- Leads electrical wire, 2.1 to 4.1 thick, from a pair of feed rollers down to a nozzle.
- Datum: the nip of the rollers, on the wire's axis; heights are measured downward.
- Rollers: 30 across, their axes 15 and 16.5 to either side.
- A block with a bore of 8.1 holds the tube from 17 to 41. An M4 set screw at 29 presses the tube against the bore's wall.
- The nozzle's socket is 9 across. It opens at 487, and from 496 it narrows in a cone. The nozzle turns through 270° about the tube, which stands still, and they shouldn't touch.
- The wire's cut end must enter by itself.
- Sideways acceleration up to 6 m/s².
- 12 a year; dry workshop.

Drawn 304 tube, 8 mm outside with a 1.5 mm wall, fits the block and needs only sawing, a countersink and a short turned end. Its 5 mm bore passes the thickest wire with 0.9 mm to spare, and the smooth stainless surface doesn't wear under it.

The tube is 480 mm long. It begins 15 mm below the nip, where its rim clears the nearer roller by about 3.6 mm, so little wire is left free to buckle. It ends at 495 mm, 8 mm inside the socket and 1 mm above the cone.

The upper mouth is opened to 7.4 mm at 45°, almost the full diameter, to catch a bent wire end.

Below the block 454 mm hang free. At 6 m/s² that length weighs sideways 0.66 N and bends 0.66 x 454³ / (8 x 193,000 x 170) = 0.24 mm under a steady pull. When braking sets in at once, the end swings out to about twice that, 0.48 mm, and the set screw holds the tube 0.05 mm off the bore's centre. Together that is 0.53 mm, more than the 0.5 mm of clearance that an end of 8 mm would have round it, and any bow in the tube adds to it.

So a plain tube could touch the nozzle. The lowest 12 mm are therefore turned down to 7 mm outside, which leaves 1 mm all round and a wall of 1 mm. When the tube is fitted, it must be straightened until its end rests within 0.4 mm of the socket's centre: 0.4 + 0.48 = 0.88 mm then stays clear.

The part in CadQuery (millimetres):

```python
"""Guide tube. z = 0 is its lower end, 495 below the nip, and z points up."""

import cadquery as cq

FEED_Z = 1943
FEED_ROLLER_D = 30
FEED_ROLLER_UP = 42
WIRE_TUBE_D = 8
WIRE_TUBE_WALL = 1.5
WIRE_TUBE_MOUTH = 7.4
TURNED_END_D = 7  # slimmer, so that the swinging end stays clear of the nozzle's socket
TURNED_END_L = 12
NOZZLE_TOP = 1414

FEED_R = FEED_ROLLER_D / 2
TUBE_ENDS = FEED_ROLLER_UP - FEED_R, FEED_ROLLER_UP + FEED_R  # measured from FEED_Z; this tube begins at the second, one roller radius below the nip
length = FEED_Z - TUBE_ENDS[1] - NOZZLE_TOP + 8

hole, mouth = WIRE_TUBE_D / 2 - WIRE_TUBE_WALL, WIRE_TUBE_MOUTH / 2
tube = (
    cq.Workplane("XZ")
    .polyline([(hole, 0), (TURNED_END_D / 2, 0), (TURNED_END_D / 2, TURNED_END_L), (WIRE_TUBE_D / 2, TURNED_END_L),
               (WIRE_TUBE_D / 2, length), (mouth, length), (hole, length - mouth + hole)])
    .close()
    .revolve(360, (0, 0), (0, 1))
)

result = tube
```
